When a toggle clamp shuts, a pad on its steel crank wedges against a fixed block, so that the arm has no play. Design the block.

- It lies across two aluminium housing halves, in a slot 16.5 mm high, 5.1 mm wide and 12 mm deep in each half, with corner radii of 2.1 mm.
- The pad touches it at mid-length on two lands, each 3.85 mm wide and 5 mm high, near the middle of its height.
- Wedging force about 2.7 kN, at every closing.
- The wedge needs 0.04 mm of interference, but the housing and linkage vary by up to 0.08 mm either way. The block must take up that difference.
- It is laid into one half by hand, and the other half then closes over it.
- 3,000 a year.

Two small lands carry 2.7 kN, or 2,700 / 38.5 mm² = 70 MPa, at every stroke. Aluminium would wear there, and wear would soon use up 0.04 mm. So the block is 16MnCr5, milled, case hardened and ground.

It is a plain bar, 5 mm thick, 16.3 mm high and 23.8 mm long, which leaves 0.2 mm of play in height and length. Thickness is the only size that matters, and grinding two parallel faces sets it. The last grind sorts the bars from 4.92 to 5.08 mm in 0.02 mm steps, and the fitter picks the one that suits the head. The thickest still enters the 5.1 mm slot.

Bevels of 2 mm along the four long edges clear the slot's round corners and leave a flat 12.3 mm high for the pad. Chamfers of 0.5 mm at both ends guide the block in as the second half closes.

The part in CadQuery (millimetres):

```python
"""Closed stop. The middle one of its grades. Here x is its thickness, y its height and z its length; STOP_Z and STOP_Y are named after the clamp's axes."""

import cadquery as cq

LEAD_IN = 0.5  # chamfer at the block's two ends
INSERT_T = 5
INSERT_BEVEL = 2
INSERT_PLAY = 0.2
STOP_Z = (212, 228.5)
STOP_Y = 12


def insert_outline(slot):
    """The section of a hard insert, with bevels that clear the round corners of its slot."""
    return (
        cq.Sketch()
        .rect(INSERT_T, slot[1] - slot[0] - INSERT_PLAY)
        .vertices()
        .chamfer(INSERT_BEVEL)
        .reset()
    )


slot = STOP_Z
depth = STOP_Y

ends = (
    cq.Workplane("XY")
    .box(INSERT_T, 2 * (slot[1] - slot[0]), 2 * depth - INSERT_PLAY)
    .edges("|Y")
    .chamfer(LEAD_IN)
)

result = (
    cq.Workplane("XY")
    .placeSketch(insert_outline(slot))
    .extrude(depth - INSERT_PLAY / 2, both=True)
    .intersect(ends)
)
```
